A hydraulic cylinder moves a truck's fork frame sideways. Its rod needs an anchorage on the frame's lower bar, a steel bar 45 mm deep with a flat top.

Take the bar's top and its rear face as datum. The cylinder lies level along the bar, its axis 38 mm up and 13 mm forward of the rear face. The rod ends in a spherical eye with an upright 20 mm bore, 16 mm thick and 50 mm across. The cylinder's tube is 60 mm thick.

It pushes with up to 37 kN and pulls with up to 28 kN. The forks' shanks pass directly in front of the bar, so stay behind its front face. A plate slides along 8 mm behind the rear face and rises 5 mm above the bar's top. On the side away from the cylinder, the 5 mm thick foot of a sensor lies on the bar's top, from 30 mm beyond the axis of the eye's bore. The cylinder must come off with a spanner from above. One per truck, 150 trucks a year.

The eye's underside is 38 − 8 = 30 mm above the bar, so a block cut from 30 mm plate supports it directly. An M20 screw from above holds the eye. M20 × 40 passes through 16 mm of eye and engages 24 mm of thread, more than its diameter, and no nut is needed underneath. The push acts 8 mm above the block and bends the screw with 37 kN × 8 mm = 296 N m, about 550 MPa in its thread. That is too near the 660 MPa at which class 8.8 yields, so the screw must be class 12.9.

The 37 kN acts 38 mm above the weld: 1.4 kN m. The block is 56 mm long in the direction of the force and 44 mm deep, of which 38 mm stand on the bar. That gives about 71 MPa at its foot. S355 welds to the bar without trouble, but the end away from the cylinder has no room for a fillet: the sensor's foot is only 30 − 28 = 2 mm off. The lower edge of that end therefore has a bevel of 8 mm at 45°, which is filled with weld and ground flush, so that the block keeps its 56 mm on the bar.

The hole is off centre, 19 mm from the rear edge and 25 mm from the front. The block thus overhangs the bar by 6 mm at the back, 2 mm short of the sliding plate, and ends 7 mm behind its front face, clear of the forks. Corners have a 5 mm radius.

CAD program (CadQuery, mm):

```python
"""Shifter block. Origin on the bar's top at the hole's axis, 13 mm forward of the bar's rear face; x along the bar, away from the cylinder, y forward, z up."""

import cadquery as cq

MAST_UP = 875
FORK_Z = 15 + 2 * MAST_UP
BAR_H = 120
CLASS_H = 508
CLASS_LIFT = 76
BAR_Z = (FORK_Z + CLASS_LIFT, FORK_Z + CLASS_LIFT + CLASS_H)
SHIFTER_Z = 1999
SHIFTER_EYE = 16
SHIFTER_BOLT = 20
BEVEL = 8

block = (
    cq.Workplane("XY")
    .moveTo(0, (25 - 19) / 2)
    .rect(56, 25 + 19)
    .extrude(SHIFTER_Z - SHIFTER_EYE / 2 - BAR_Z[0] - BAR_H)
    .edges("|Z")
    .fillet(5)
    .faces(">Z")
    .workplane(origin=(0, 0, 0))
    .hole(SHIFTER_BOLT)
)

# bevel for the flush weld beside the sensor's foot
bevel = (
    cq.Workplane("XZ")
    .polyline([(28 - BEVEL, 0), (28 + BEVEL, 0), (28 + BEVEL, 2 * BEVEL)])
    .close()
    .extrude(30, both=True)
)

result = block.cut(bevel)
```
